- End wall of a small motor housing. It steadies the motor's plate, carries one side of the cap and is the place where a brace is clamped.
- Datum: lower front corner of the face towards the motor; x away from the motor, y back, z up.
- Cheek: 19 mm thick, butts on that face from y = 0 to 19, with 6 mm dowels at y = 9.5, z = 14 and 68.
- Motor plate: its flange lies on the same face, with 3.5 mm screws at y = 38.5 and 63.5, z = 86, entering 13 mm.
- Cap: rests at z = 97, reaches x = 19 and y = 76; a 4 mm screw comes down at (9.5, 44), 22 mm deep.
- A clamp squeezes the part along y at x = 15, z = 31. The brace carries 25 N of recoil along x, and up to 420 N in a crash.
- The table is at z = -3. Make one a year.

Screws enter this wall from two sides, dowels from one, and a clamp squeezes it, so it is a solid block of maple, sawn to 19 x 76 x 97 mm. It runs the full depth of the cap from front to back, and the clamp bears on solid wood from front to back.

The 19 mm thickness lets the dowels go 12 mm deep with 7 mm left behind them. The flange screws get 2.5 mm pilots, 15 mm deep, with 4 mm left. The cap's screw runs down into the end grain, in a 2.8 mm pilot 23 mm deep. It passes the nearer flange pilot with 2.9 mm of wood between them, so the holes must be drilled to a jig. Everything else stays plain and square, as one saw setting gives it.

CAD program (FreeCAD, mm):

```python
"""Housing wall."""

import FreeCAD as App
import Part
from FreeCAD import Vector

TABLE_H = 650
PACKING_T = 19
PLANK_T = 38
DECK = TABLE_H + PACKING_T + PLANK_T  # the plank's top; the rig's heights count from here
PILOT = {2.9: 2, 3.5: 2.5, 4: 2.8}
MOTOR_Z = 16
FLANGE_SCREWS = [(-12.5, 16), (12.5, 16)]
HOUSING_Y = -51
HOUSING_L = 63
HOUSING_W = 76
HOUSING_T = 19
HOUSING_Z = TABLE_H + 3  # it hangs clear of the table
WALL_H = 97
CAP_SCREWS = [(30, HOUSING_T / 2), (HOUSING_L - HOUSING_T / 2, 44)]
WALL_SCREWS = [(y - HOUSING_Y, DECK + MOTOR_Z - HOUSING_Z + z) for y, z in FLANGE_SCREWS]
CAP_PILOT_DEPTH, CHEEK_PILOT_DEPTH = 23, 15
DOWEL_D = 6
DOWEL_ZS = (14, 68)
DOWEL_IN_WALL = 12
RIGHT = Vector(1, 0, 0)
DOWN = Vector(0, 0, -1)

wall = Part.makeBox(HOUSING_T, HOUSING_W, WALL_H)
holes = [Part.makeCylinder(PILOT[4] / 2, CAP_PILOT_DEPTH, Vector(HOUSING_T / 2, CAP_SCREWS[1][1], WALL_H), DOWN)]
for z in DOWEL_ZS:
    holes.append(Part.makeCylinder(DOWEL_D / 2, DOWEL_IN_WALL, Vector(0, HOUSING_T / 2, z), RIGHT))
for y, z in WALL_SCREWS:
    holes.append(Part.makeCylinder(PILOT[3.5] / 2, CHEEK_PILOT_DEPTH, Vector(0, y, z), RIGHT))
wall = wall.cut(holes)

result = wall
Part.show(result)
```
